This housing carries the microscope head on its fore-and-aft tilt axis and holds the gear stage that turns it.

Datum: the tilt axis and the head's side face; depths run away from the head.
- Crossed roller bearing: 95 outside, seated at depth 24, eight M4 screws on an 83 circle. A 56 mm hub passes through.
- Gear wheel, 123 across, and pinion, 75 across, both at depths 6 to 16. The pinion's centre is 96 to the rear.
- Brake on the pinion axis: 60 mm pilot, flange at depth 34, four M3 screws on a 68 circle from the gear side.
- M4 posts at depth 34: for the drive plate 66 and 132 to the rear, 33 above and below; for the cover 180 to the rear, 28 above and below.
- Stop pin on the wheel: 6 mm, at radius 52, reaching depth 22.5, swinging 150°: from 30° above straight ahead to 120° below it.
- Gear guard: 1.5 mm sheet at depths 2 to 3.5, on five M3 screws: 186 to the rear, 30 above and below; 140 to the rear, level with the axis; and 66 straight above and below the axis.
- Carrier arm: flat face 135 to the rear, underside at height 48. M6 threads at depths 28 and 60, at heights 77 and 101. A hose passes at depth 44, height 64.

Head and accessories weigh 20 kg. 300 a year.

Bearing, brake and gears must keep their 96 mm centre distance, so one piece holds them all. It is sand-cast in A356, and its fitting faces are milled.

The body is a 140 mm drum with a tail 92 mm high, 30.5 mm thick. The bearing's 95 mm seat and the brake's 60 mm bore both open to the outer face. They can be bored in one clamping, and that sets the gear centres.

The gear room opens toward the head and is 14.5 mm deep. In its floor a curved groove, 5.5 mm deep, catches the stop pin at both ends of the tilt.

An ear 16 mm thick rises to the carrier arm, with four countersunk M6 holes and a 16 mm hole for the hose. It is weakest at its root, just above the tail, where it is only 30.5 mm wide. The head bends it there with 200 N × 0.127 m = 25.4 N m, which gives 19.5 MPa. The head's middle also hangs 89 mm to the side: 200 N × 0.089 m = 17.8 N m across the width adds 7 MPa. With the plain pull that makes 27 MPa, and A356 yields at about 80 even as cast.

CAD program (CadQuery, mm):

```python
"""Tilt housing. The tilt axis is y, with x to the front and z up. The head's side face, depth 0, lies at y = -70, and depths run toward -y."""

import math
import cadquery as cq

HEAD_TILT = 14
AXIS6 = (-30 - HEAD_TILT, 120 - HEAD_TILT)
DROP = 348
CARRIER_FRONT = -135
FOOT = (-114, -262)
FOOT_BOLTS = [(FOOT[0] + y, FOOT[1] + z) for y in (-16, 16) for z in (-9, 15)]
FOOT_WAY = (FOOT[0], FOOT[1] - 22)  # the hose leaves under the bolts
DRUM_R = 70
TILT_INNER = -73.5
TILT_OUTER = -104
TILT_END = -195
TILT_H = 92
MODULE = 1.5
WHEEL_TEETH = 80
PINION_TEETH = 48
PINION_X = -MODULE * (WHEEL_TEETH + PINION_TEETH) / 2
DRIVE6_POSTS = [(x, z) for x in (-66, -132) for z in (-33, 33)]
GUARD_SCREWS = [(-186, -30), (-186, 30), (-140, 0), (0, 66), (0, -66)]
TILT_COVER_SCREWS = [(-180, -28), (-180, 28)]
PITCH = {3: 0.5, 4: 0.7}
CLEAR = {3: 3.4, 6: 6.6}
SUNK_HEAD = 2.24
DRILL_TIP = 0.3
LEAD_IN = 0.5


def polar(r, angle):
    return r * math.cos(math.radians(angle)), r * math.sin(math.radians(angle))


def circle_of(d, count, start=45):
    return [polar(d / 2, start + 360 * k / count) for k in range(count)]


def across(y):
    """A workplane square to the tilt axis, looking out along -y, with local (x, z)."""
    return cq.Workplane("XZ", origin=(0, y, 0))


def rect(x0, x1, y0, y1, r):
    return (
        cq.Sketch()
        .push([((x0 + x1) / 2, (y0 + y1) / 2)])
        .rect(x1 - x0, y1 - y0)
        .reset()
        .vertices()
        .fillet(r)
    )


def turned(*profile):
    """Revolves (diameter, z) corners about z."""
    points = [(d / 2, z) for d, z in profile]
    return cq.Workplane("XZ").polyline(points).close().revolve(360, (0, 0), (0, 1)).val()


def tapped(m, depth):
    """A blind thread with its deeper core hole."""
    core, bottom = round(m - PITCH[m], 1), depth + 3 * PITCH[m]
    return turned((0, 0), (m, 0), (m, -depth), (core, -depth), (core, -bottom), (0, -bottom - DRILL_TIP * core))


def seat(d, depth):
    """A bore with a lead-in."""
    return turned((0, 0), (d + 2 * LEAD_IN, 0), (d, -LEAD_IN), (d, -depth), (0, -depth))


def arc_slot(plane, r, start, end, width):
    inner, outer, middle = r - width / 2, r + width / 2, (start + end) / 2

    def tip(angle, way):
        (x, z), (dx, dz) = polar(r, angle), polar(width / 2, angle + way)
        return x + dx, z + dz

    return (
        plane.moveTo(*polar(outer, start))
        .threePointArc(polar(outer, middle), polar(outer, end))
        .threePointArc(tip(end, 90), polar(inner, end))
        .threePointArc(polar(inner, middle), polar(inner, start))
        .threePointArc(tip(start, -90), polar(outer, start))
        .close()
    )


def stop_groove(plane, r, pin, start, end):
    """The groove in which a stop pin runs, for the pin's first and last angle."""
    spare = math.degrees(0.2 / r)
    return arc_slot(plane, r, start + spare, end - spare, pin + 0.4)


def tilt_form(y, g, depth, draft=0):
    """The drum and the arm behind it, drawn in by g; with draft they narrow toward the end."""
    drum = across(y).circle(DRUM_R - g).extrude(depth, taper=draft)
    arm = (
        across(y)
        .placeSketch(rect(TILT_END + g, 0, g - TILT_H / 2, TILT_H / 2 - g, 12 - g))
        .extrude(depth, taper=draft)
    )
    return drum.union(arm)


RING_SEAT = -94
GEAR_ROOM = -88
EAR = 16
AXIS6_STOP = 52
BRAKE6_PCD = 68
EAR_BOLTS = [(y, z + DROP) for y, z in FOOT_BOLTS]


def tilt_housing_casting():
    depth = TILT_INNER - TILT_OUTER + 4
    ear_top = FOOT[1] + DROP + 28
    ear = (
        across(TILT_INNER + 2)
        .placeSketch(rect(CARRIER_FRONT - 3, CARRIER_FRONT + EAR, 30, ear_top, 5))
        .extrude(depth, taper=1)
    )
    ear_end = (
        across(TILT_OUTER - 1)
        .placeSketch(rect(CARRIER_FRONT - 2.4, CARRIER_FRONT + EAR - 0.6, TILT_H / 2 + 6, ear_top - 0.6, 4))
        .extrude(TILT_OUTER - 1 - (FOOT[0] - 26), taper=1)
    )
    return tilt_form(TILT_INNER + 2, 0, depth, 1.5).union(ear).union(ear_end)


def gear_room(plane):
    """The rooms of wheel and pinion, with the corners between them rounded."""
    wheel = (MODULE * (WHEEL_TEETH + 2) + 2) / 2
    pinion = (MODULE * (PINION_TEETH + 2) + 3) / 2
    r = 12
    # centre of the upper rounding, which touches both circles from outside
    x = ((wheel + r) ** 2 - (pinion + r) ** 2 + PINION_X**2) / (2 * PINION_X)
    z = math.sqrt((wheel + r) ** 2 - x**2)
    wx, wz = x * wheel / (wheel + r), z * wheel / (wheel + r)
    px, pz = PINION_X + (x - PINION_X) * pinion / (pinion + r), z * pinion / (pinion + r)
    return (
        plane.moveTo(wx, -wz)
        .threePointArc((wheel, 0), (wx, wz))
        .threePointArc((x, z - r), (px, pz))
        .threePointArc((PINION_X - pinion, 0), (px, -pz))
        .threePointArc((x, r - z), (wx, -wz))
        .close()
    )


ring_seat = seat(95, RING_SEAT - TILT_OUTER)
pinion_seat = seat(60, 20)
m4 = tapped(4, 7)
m3 = tapped(3, 6)

# machined faces and the gear room
body = (
    tilt_housing_casting()
    .cut(cq.Workplane().box(280, 3, 210, centered=False).translate((-200, TILT_INNER, -80)))
    .cut(tilt_form(TILT_OUTER, -4, 3))
    .cut(cq.Workplane().box(4, 80, 130 - TILT_H / 2, centered=False).translate((CARRIER_FRONT - 4, -150, TILT_H / 2)))
    .cut(gear_room(across(TILT_INNER)).extrude(TILT_INNER - GEAR_ROOM))
)

# bores, ring screws and brake screws
body = (
    body.copyWorkplane(across(TILT_OUTER))
    .pushPoints([(0, 0)])
    .hole(66)
    .copyWorkplane(across(TILT_OUTER))
    .pushPoints([(0, 0)])
    .cutEach(lambda loc: ring_seat.moved(loc), True)
    .copyWorkplane(across(RING_SEAT))
    .pushPoints(circle_of(83, 8, 22.5))
    .hole(4, 6)
    .copyWorkplane(across(TILT_OUTER))
    .pushPoints([(PINION_X, 0)])
    .cutEach(lambda loc: pinion_seat.moved(loc), True)
    .copyWorkplane(cq.Workplane("ZX", origin=(0, GEAR_ROOM, 0)))
    .pushPoints([(z, PINION_X + x) for x, z in circle_of(BRAKE6_PCD, 4)])
    .cskHole(CLEAR[3], SUNK_HEAD * 3, 90)
)

groove = stop_groove(across(GEAR_ROOM), AXIS6_STOP, 6, -HEAD_TILT - AXIS6[1], -HEAD_TILT - AXIS6[0])
body = body.cut(groove.extrude(5.5))

# threads, and the ear's bolts and hose way
body = (
    body.copyWorkplane(across(TILT_OUTER))
    .pushPoints(DRIVE6_POSTS + TILT_COVER_SCREWS)
    .cutEach(lambda loc: m4.moved(loc), True)
    .copyWorkplane(cq.Workplane("ZX", origin=(0, TILT_INNER, 0)))
    .pushPoints([(z, x) for x, z in GUARD_SCREWS])
    .cutEach(lambda loc: m3.moved(loc), True)
    .copyWorkplane(cq.Workplane("YZ", origin=(CARRIER_FRONT + EAR, 0, 0)))
    .pushPoints(EAR_BOLTS)
    .cskHole(CLEAR[6], SUNK_HEAD * 6, 90)
    .copyWorkplane(cq.Workplane("YZ", origin=(CARRIER_FRONT + EAR, 0, 0)))
    .pushPoints([(FOOT_WAY[0], FOOT_WAY[1] + DROP)])
    .hole(16)
)

result = body
```
